A mains fan controller of up to 2 kg hangs from a tool frame by this cover, 600 of which are needed a year. Measured from the case's centre at floor level, it closes over a chassis 226.2 mm wide and 88.5 high, from y -138.5 to a connector wall at y 128.5 whose controls project 9 mm; the chassis has M3 threads at y -128.5 and 118.5, upward at x ±75.5 and sideways at z 8, the frame's M4 screws come at x ±46 and ±96, y ±116.5, its M6 screws at y ±116.5, z 19.5 and 68 on both sides, and an earth lead bolts to the left side at y -104, z 53. Some 8 W must leave by convection, half of it from fins at y -66 to -88, through openings under 3 mm wide and not above the live metal between y -57 and 44; cleanroom staff wipe the outside with alcohol.

One sheet folded down at both sides gives the top and side faces that the frame needs, with no seam. I use 1.5 mm aluminium 5052-H32, turret punched flat, folded and powder coated. It is 230 mm wide outside, so 227 mm inside.

At 278 mm long it reaches 10.5 mm past the connector wall and shelters the controls.

Air enters through 44 slots in each side, 20 mm long and centred at z 33, above the chassis's side flange. It leaves through four top rows of 42 slots at y ±74 and ±94, clear of the live middle; the row at y -74 lies over the fins. Slots 2.3 mm wide at 4.6 mm pitch leave webs of 2.3 mm, wider than the sheet is thick.

The M3 holes are countersunk so that heads lie flush and wipe clean. Top holes of 5.4 mm take closed clinch nuts. Side holes of 9 mm, countersunk to 11 mm, take closed rivet nuts.

CAD program (CadQuery, mm):

```python
"""Cover."""

import cadquery as cq

SIDES = (-1, 1)
WIDTH, LENGTH, HEIGHT = 230, 278, 90
T, BEND_R = 1.5, 1.5
FOLD = T + BEND_R
FRONT_Y = -LENGTH / 2 + 0.5
BACK_Y = LENGTH / 2 - 10.5  # the connector wall stands back under the cover
SLOT_W, SLOT_PITCH = 2.3, 4.6
TOP_SLOT, TOP_SLOTS, TOP_ROWS = 15, 42, (-94, -74, 74, 94)
SIDE_SLOT, SIDE_SLOTS, SIDE_ROW_Z = 20, 44, 33
CLINCH_M4 = (4, 5.4, 7.9, 2)
HEAD_D = 6
HEAD_HOLE = 4
STUD_D = 4
BUSH_HEAD, BUSH_D = 11, 9
SCREW_YS = (FRONT_Y + 10, BACK_Y - 10)
TOP_SCREWS = [(s * 75.5, y) for y in SCREW_YS for s in SIDES]
SIDE_SCREWS = [(y, 8) for y in SCREW_YS]
MOUNT_Y, MOUNT_XS = 116.5, (-96, -46, 46, 96)
TOP_MOUNTS = [(x, s * MOUNT_Y) for s in SIDES for x in MOUNT_XS]
SIDE_MOUNTS = [(s * MOUNT_Y, z) for s in SIDES for z in (19.5, 68)]
COVER_STUD = (-104, 53)


def side_plane(s):
    """Outer face of one side wall: local x runs along s * Y, local y along Z."""
    return cq.Workplane(cq.Plane(origin=(s * WIDTH / 2, 0, 0), xDir=(0, s, 0), normal=(s, 0, 0)))


def on_side(points, s):
    return [(s * y, z) for y, z in points]


inside = (
    cq.Workplane("XY")
    .box(WIDTH - 2 * T, LENGTH, HEIGHT - T, centered=(True, True, False))
    .edges("|Y and >Z")
    .fillet(BEND_R)
)
cover = (
    cq.Workplane("XY")
    .box(WIDTH, LENGTH, HEIGHT, centered=(True, True, False))
    .edges("|Y and >Z")
    .fillet(FOLD)
    .cut(inside)
)

for y in TOP_ROWS:
    cover = (
        cover.copyWorkplane(cq.Workplane("XY", origin=(0, y, HEIGHT)))
        .rarray(SLOT_PITCH, 1, TOP_SLOTS, 1)
        .slot2D(TOP_SLOT, SLOT_W, 90)
        .cutBlind(-T)
    )

top = cq.Workplane("XY", origin=(0, 0, HEIGHT))
cover = cover.copyWorkplane(top).pushPoints(TOP_MOUNTS).hole(CLINCH_M4[1], T)

# the far side repeats the near one
side_slots = (
    cq.Workplane("YZ", origin=(0, 0, SIDE_ROW_Z))
    .rarray(SLOT_PITCH, 1, SIDE_SLOTS, 1)
    .slot2D(SIDE_SLOT, SLOT_W, 90)
    .extrude(WIDTH, both=True)
)
cover = cover.cut(side_slots)

cover = cover.copyWorkplane(top).pushPoints(TOP_SCREWS).cskHole(HEAD_HOLE, HEAD_D, 90, T)
for s in SIDES:
    cover = (
        cover.copyWorkplane(side_plane(s))
        .pushPoints(on_side(SIDE_SCREWS, s))
        .cskHole(HEAD_HOLE, HEAD_D, 90, T)
    )
    cover = (
        cover.copyWorkplane(side_plane(s))
        .pushPoints(on_side(SIDE_MOUNTS, s))
        .cskHole(BUSH_D, BUSH_HEAD, 90, T)
    )
cover = cover.copyWorkplane(side_plane(-1)).pushPoints(on_side([COVER_STUD], -1)).hole(STUD_D, T)

result = cover
```
